- Job: front frame of a serving robot's screen head. It holds a cover glass with two displays bonded behind it.
- Datum: middle of the glass's front face; u across, v up, depth backward, in mm.
- Glass: 255 × 197 × 2, corner radius 34.5, flush with the frame. It is held by double-sided foam tape 12 wide and 0.5 thick along its edge.
- Displays, which pass backward through the part: 165 × 100 centred at v = −28, and 150 × 50 centred at v = 58.
- Head shell behind: 274 × 216 outside, corner radius 44, meeting this part at depth 11.
- Metal frame inside: its face at depth 11, with holes for 2.9 mm thread-forming screws at (±106, ±32), driven from behind.
- Fingers press the glass with up to 50 N. It is wiped daily.
- 3,000 a year.

No screw may show, and the glass must lie flush. I mould the part in ABS, 3 mm thick, to match the head shell's outline at the seam.

The front has a recess 2.5 mm deep, which is glass plus tape. It leaves 0.5 mm round the glass, so the plastic can grow and shrink without pressing on its edge. The tape needs a flat land, so the floor stays closed except for two display openings, each 0.5 mm larger all round. A 10 mm bar remains between them.

Four bosses run back from the floor to the metal frame at depth 11, and the part's edge ends at the same depth on the head shell. The glass passes a finger's push to its tape, which runs outside the bosses and near the outer wall, so frame and shell share the push wherever the finger lands. Even the full 50 N on 10 mm of the 3 mm wall is only 1.7 MPa, which ABS bears easily. The bosses' screw holes are 7 mm deep and stop 1.5 mm short of the tape's face. The outer edge is rounded to 5 mm for wiping, and everything draws straight forward and back.

The part in CadQuery (millimetres):

```python
"""Bezel. The origin is the middle of the glass's front face; x is u, y is v, and z points forward, so depth is -z."""

import math
import cadquery as cq

WALL = 3  # moulded covers
PILOT = {2.9: 2.3, 3.5: 2.8, 4.2: 3.4}  # cored holes for thread-forming screws
HEAD_W = 274
HEAD_H = 216
HEAD_CORNER = 44
BEZEL_D = 11
FACE_RIM = 9
FACE_T = 2
FACE_TAPE_T = 0.5
FACE_SEAT = FACE_T + FACE_TAPE_T
SCREEN_V, SCREEN = -28, (165, 100, 6)  # 7 inch, 1024 x 600
EYES_V, EYES = 58, (150, 50, 5)
BEZEL_BOSSES = [(u, v) for u in (-106, 106) for v in (-32, 32)]


def tan(angle):
    return math.tan(math.radians(angle))


SCREEN_FRAME_Z = -11  # where the bezel's bosses lie on it


def rounded(w, h, r):
    return cq.Sketch().rect(w, h).vertices().fillet(r)


def prism(start, end, grow=0, taper=0):
    """The head's outline, grown and extruded from start to end."""
    return (
        cq.Workplane("XY", origin=(0, 0, start))
        .placeSketch(rounded(HEAD_W + 2 * grow, HEAD_H + 2 * grow, HEAD_CORNER + grow))
        .extrude(end - start, taper=taper)
    )


def bezel_form(inset=0, past=0):
    return (
        prism(-BEZEL_D - past, -inset, past * tan(3) - inset, taper=3)
        .faces(">Z")
        .edges()
        .fillet(5 - inset)
        .cut(prism(-FACE_SEAT - inset, 1, 0.8 * inset - FACE_RIM, taper=-3))
    )


def pegs(d, length, draft):
    """Holes or bosses that run forward from the screen frame, and widen by the draft."""
    return (
        cq.Workplane("XY", origin=(0, 0, SCREEN_FRAME_Z))
        .pushPoints(BEZEL_BOSSES)
        .circle(d / 2)
        .extrude(length, taper=-draft)
    )


height = -SCREEN_FRAME_Z - FACE_SEAT - WALL / 2
bezel = (
    bezel_form()
    .cut(bezel_form(WALL, 1))
    .union(pegs(6.4, height, 1))
    .cut(pegs(PILOT[2.9] + 0.1, height, -0.55))
)
for v, (w, h, _) in ((SCREEN_V, SCREEN), (EYES_V, EYES)):  # the displays pass through, and are bonded to the face panel
    bezel = bezel.cut(
        cq.Workplane("XY", origin=(0, v, -BEZEL_D))
        .placeSketch(rounded(w + 1, h + 1, 1))
        .extrude(BEZEL_D)
    )

result = bezel
```
